The mast carrier of a post driver slides 130 mm either way from its middle on two parallel bars. You are designing the bar; 240 a year.

Each bar is held in two ears 30 mm thick, bored to 80.25 mm. Measured from the bar's middle, their inner faces are at ±258 mm and their outer faces at ±288. A sleeve 250 mm long over its bronze bushes runs between them. The bushes are made for a Ø80 bar.

The worst load on one bar is 30 kN across it. Mud and rain reach the surface, and the bushes are greased. Washers of Ø100 on the ears' outer faces, each with one central M16 screw, must keep the bar from moving endways.

Bronze bushes in mud call for a hard, smooth, rustproof surface. Hardened and ground shafting can be bought at Ø80, so the bar is only sawn to length, tapped and hard-chromed.

I check it with the whole 30 kN at mid-span, between ear centres 546 mm apart. The moment is 30 x 0.546 / 4 = 4.1 kN m, and the stress 81 MPa. The bar sags about 0.24 mm. The real load is spread over two bushes, so both figures are on the safe side.

The bar is 576 mm long and ends flush with the ears' outer faces. The washers then cover bar and bore together and trap it both ways. Each end has an M16 thread 32 mm deep on the centreline, where the steel is soft enough to tap.

CAD program (OpenSCAD, mm):

```openscad
// Guide bar.

$fn = 96;

BUSH_FLANGE = 5;
SHIFT = 130;
BAR_D = 80;
SLEEVE_L = 240;
EAR_T = 30;
EAR_Y = SLEEVE_L / 2 + BUSH_FLANGE + SHIFT + 3;
eps = 0.01;

// A hole that starts at the origin and runs down z.
module bore(d, depth) {
    translate([0, 0, -depth])
        cylinder(d = d, h = depth + eps);
}

// Blind thread, with its tap drill three pitches deeper.
module tapped(d, depth, pitch) {
    bore(d, depth);
    bore(d - pitch, depth + 3 * pitch);
}

difference() {
    cylinder(d = BAR_D, h = 2 * (EAR_Y + EAR_T), center = true);
    for (end = [0, 1])
        mirror([0, 0, end])
            translate([0, 0, EAR_Y + EAR_T])
                tapped(16, 32, pitch = 2);
}
```
